A large hydraulic cylinder raises a crane-like boom, and its lower eye swings on a fixed steel pin of 79.92 diameter. This part is the bearing between them; two are used, one from each face of the eye. The eye is 80 wide with a 90 bore, and a grease hole enters the bore at mid-width. Lugs on both sides leave 1 mm beside the eye. The cylinder swings through about 80° at a degree or two a second, many times a day, and pushes with up to 713 kN when its valve holds a shock load. Salt water and grit are about. Make 24 a year.

Slow swinging under high load with grease is work for a bronze bush; a rolling bearing of this strength would not fit between a pin of 80 and a bore of 90. I turn it from phosphor bronze, which also stands salt water.

Each bush is 37 long. Two of them leave a gap of 6 in the middle of the eye, exactly where the grease hole enters. Grease fills this ring and works outward through both bearings, pushing grit out.

With 713 kN shared by two, the pressure is 713,000 / (2 x 80 x 37) = 120 MPa. That is high, but it comes only with a held shock, not while swinging.

The outside is 90.1 for 0.1 of press fit. The bore is turned to 80.1, since pressing in closes it, and running play must remain on the pin. There is no flange: the lugs stand only 1 mm away. Both ends are chamfered by 0.5.

The model, in build123d:

```python
"""Luff bush."""

from math import radians, sin, tan
from build123d import *

def outline(points):
    """The face inside the corners (x, y), or (x, y, radius) where a corner is rounded."""
    corners = []
    for before, here, after in zip(points[-1:] + points[:-1], points, points[1:] + points[:1]):
        p, radius = Vector(here[:2]), here[2] if len(here) > 2 else 0
        u, v = (Vector(before[:2]) - p).normalized(), (Vector(after[:2]) - p).normalized()
        half = radians(u.get_angle(v)) / 2
        corners.append([p + u * radius / tan(half), p + (u + v).normalized() * (radius / sin(half) - radius), p + v * radius / tan(half)] if radius else [p])
    edges = []
    for corner, following in zip(corners, corners[1:] + corners[:1]):
        if len(corner) == 3:
            edges.append(Edge.make_three_point_arc(*corner))
        if (following[0] - corner[-1]).length > 1e-6:
            edges.append(Edge.make_line(corner[-1], following[0]))
    return Face(Wire(edges))


def steps(outside, inside=(), start=0, edge=0.5):
    """Half section of a round piece. outside and inside are (diameter, up to z) from start; both ends are chamfered by edge."""
    sides = []
    for rows, way in ((outside, -1), (inside or [(0, outside[-1][1])], 1)):
        side = [(d / 2, z) for (d, top), (_, bottom) in zip(rows, [(0, start), *rows]) for z in (bottom, top)]
        (r0, z0), (r1, z1) = side[0], side[-1]
        first = [(r0 + way * edge, z0), (r0, z0 + edge)] if r0 and edge else [side[0]]
        last = [(r1, z1 - edge), (r1 + way * edge, z1)] if r1 and edge else [side[-1]]
        sides.append(first + side[1:-1] + last)
    return sides[0] + sides[1][::-1]


LUFF_EYE_T = 80
LUFF_BUSH_PROFILE = steps([(90.1, LUFF_EYE_T / 2 - 3)], [(80.1, LUFF_EYE_T / 2 - 3)])  # grease enters between the two

with BuildPart() as part:
    with BuildSketch(Plane.XZ):
        add(outline(LUFF_BUSH_PROFILE))
    revolve(axis=Axis.Z)

result = part.part
```
